To halt over each print, a travelling dryer reads marks on its rail with an M12 sensor that looks straight down beside the frame, and the sensor needs a holder on the frame's side beam. The sensor's axis is 12 mm out from the beam's upright face, its thread reaches from 35 mm below the beam's top to 17 mm above it, and its two nuts measure 18 mm across flats and 6 mm in height. Printers must be able to shift it by at least 100 mm along the travel to choose the halting place, and it may be knocked with 50 N; 200 holders a year, for indoor use.

A flat plate of 3 mm S235 is enough, laser-cut and welded to the beam by its long edge. It measures 170 × 35 mm.

The sensor sits in a slot of 130 × 12.5 mm, which gives 130 − 12.5 = 117.5 mm of adjustment. Its nuts clamp the plate from above and below, so the sensor's height can be set as well.

The slot's middle is 12 mm from the welded edge. A nut's corners reach 10.4 mm from the axis, so it turns with 1.6 mm to spare beside the beam. A weld bead would fill that gap, so the edge is welded, above and below, only over the last 15 mm at each end; the nuts' corners stay 15.9 mm from the plate's ends.

Lands of 20 mm at both ends tie the outer strip to the beam. A sideways knock of 50 N, even with the thread's whole 52 mm as its lever, bends them with 2,600 N mm. Over the 15 mm that are welded, this makes about 58 MPa, or 116 MPa if one land takes it all, half the steel's yield strength of 235 MPa.

The part in CadQuery (millimetres):

```python
"""Sensor shelf. Its origin lies on the beam's face, 8 mm below the beam's top, under the middle of the welded edge; -Y points away from the beam.

Its sensor reads black tape on the rail's bright outer shoulder, one strip a print; the slot sets where the carriage halts."""

import cadquery as cq

FRAME_W = 1370
BRACKET_T = 3
SENSOR_Y = -697
SENSOR_HOLE = 12.5
SHELF_L = 170
SHELF_W = 35
SHELF_SLOT = 130

shelf = (
    cq.Workplane("XY")
    .center(0, -SHELF_W / 2)
    .rect(SHELF_L, SHELF_W)
    .extrude(BRACKET_T)
    .edges("|Z")
    .fillet(2)
)
slot = (
    cq.Workplane("XY")
    .center(0, SENSOR_Y + FRAME_W / 2)
    .slot2D(SHELF_SLOT, SENSOR_HOLE)
    .extrude(BRACKET_T)
)

result = shelf.cut(slot)
```
